A worm wheel drives a patient's forearm frame through this shaft. Positions are along the shaft from the head's mid-plane.

| Neighbour | From | To |
|---|---|---|
| Keyed hub | -79 | -58 |
| Clamped sensor gear | -51 | -37 |
| Lip seal | -25 | -18 |
| 6202 bearing | -17 | -6 |
| Worm wheel, keyed | -3 | 19 |
| Shim | 19 | 20 |
| 6202 bearing | 20 | 31 |
| Lip seal | 31 | 38 |
| Stop cam, keyed | 39 | 49 |
| Two strain gauges | 51.5 | 57.5 |
| Arm disc, keyed | 58 | 99 |

All bores are 15 mm; the hubs have 5 mm keyways, all in line. An M8 screw with a washer holds the arm disc at 99, and set screws keep the disc, the cam, the gear and the hub from sliding. The other end stands out to -90. Torque is 20 N m driven and 32 held. The free end is in view and gets wiped with disinfectant. 300 a year.

Everything slides on from the ends, so the shaft is nearly plain: 189 mm of solid 304, which stays clean where it shows. It is turned, milled for the keys and ground.

The basic diameter is 14.97 mm, so hubs and bearings pass freely over the seal lands. Only the two stretches under bearings and wheel are ground to 15.01, where the rings must sit tight. A 20 mm collar, 3 mm wide, stands between near bearing and wheel and locates both.

Four key seats, 3 mm deep, lie in one line, so they are milled in one clamping. The arm's is the longest, 25 mm; the wheel's is 20 and the others 12.

Beside a seat a 12 mm round core remains. At 32 N m it sees 16 × 32,000 / (π × 12³) = 94 MPa of shear.

Between the cam's seat and the arm's, 8.5 mm stays uncut for the gauges. The arm's end is tapped M8, 13 mm deep. Nothing screws into the free end, and an open hole like that, 16 mm deep with the drill's room, would hold dirt that no cloth reaches. So the end at -90 is plain, with the centre for grinding cut off last.

The part in build123d (millimetres):

```python
"""Output shaft. Solid. The bearings slide over the seals' lands, and are tight only on their seats."""

from build123d import *

PITCH = {2: 0.4, 3: 0.5, 4: 0.7, 5: 0.8, 6: 1, 8: 1.25, 10: 1.5}
TAP_DRILL = {2: 1.6, 3: 2.5, 4: 3.3, 5: 4.2, 6: 5, 8: 6.8, 10: 8.5}
KEY_W = 5
KEY_SEAT = 3
KEY_SHORT = 12
KEY_WHEEL = 20
KEY_LONG = 25
SLIP, TIGHT = 0.03, 0.01  # off a shaft that slides into a reamed bore; on a k6 bearing seat
GEAR_Y = 4
WHEEL_W = 14
BOX_HALF = 21
MAIN_BEARING = (15, 35, 11)
COVER_SPIGOT = 5
SHAFT_D, SHAFT_NEAR, SHAFT_TAP = 15, -90, 13
SHAFT_FAR, SHAFT_COLLAR = 99, 20
KEY_SEATS = [(-66, KEY_SHORT), (8, KEY_WHEEL), (44.5, KEY_SHORT), (71.5, KEY_LONG)]
BOTTOM = (Align.CENTER, Align.CENTER, Align.MIN)
TOP = (Align.CENTER, Align.CENTER, Align.MAX)


def drill_depth(size, depth):
    """How deep the tap drill goes under a blind thread."""
    return depth + 2.5 * PITCH[size]


def tapped_hole(size, depth):
    """A blind thread down from each current location, with the drilled room under it."""
    Cylinder(size / 2, depth, align=TOP, mode=Mode.SUBTRACT)
    Cylinder(TAP_DRILL[size] / 2, drill_depth(size, depth), align=TOP, mode=Mode.SUBTRACT)


BEARING_Y = (GEAR_Y - BOX_HALF, GEAR_Y + BOX_HALF - COVER_SPIGOT)
SHAFT_SEATS = (BEARING_Y[0], BEARING_Y[0] + MAIN_BEARING[2], GEAR_Y - WHEEL_W / 2, BEARING_Y[1] + MAIN_BEARING[2])  # k6, collar, k6

with BuildPart() as shaft:
    with Locations((0, 0, SHAFT_NEAR)):
        Cylinder((SHAFT_D - SLIP) / 2, SHAFT_FAR - SHAFT_NEAR, align=BOTTOM)
    chamfer(shaft.edges().filter_by(GeomType.CIRCLE), 1)
    for across, start, end in zip((SHAFT_D + TIGHT, SHAFT_COLLAR, SHAFT_D + TIGHT), SHAFT_SEATS, SHAFT_SEATS[1:]):
        with Locations((0, 0, start)):
            Cylinder(across / 2, end - start, align=BOTTOM)
    with Locations((0, 0, SHAFT_FAR)):  # the free end stays plain, and wipes clean
        tapped_hole(8, SHAFT_TAP)
    with BuildSketch(Plane.YZ.offset(SHAFT_D / 2 - KEY_SEAT)):
        for y, length in KEY_SEATS:
            with Locations((0, y)):
                SlotOverall(length, KEY_W, rotation=90)
    extrude(amount=KEY_SEAT, mode=Mode.SUBTRACT)

result = shaft.part
```
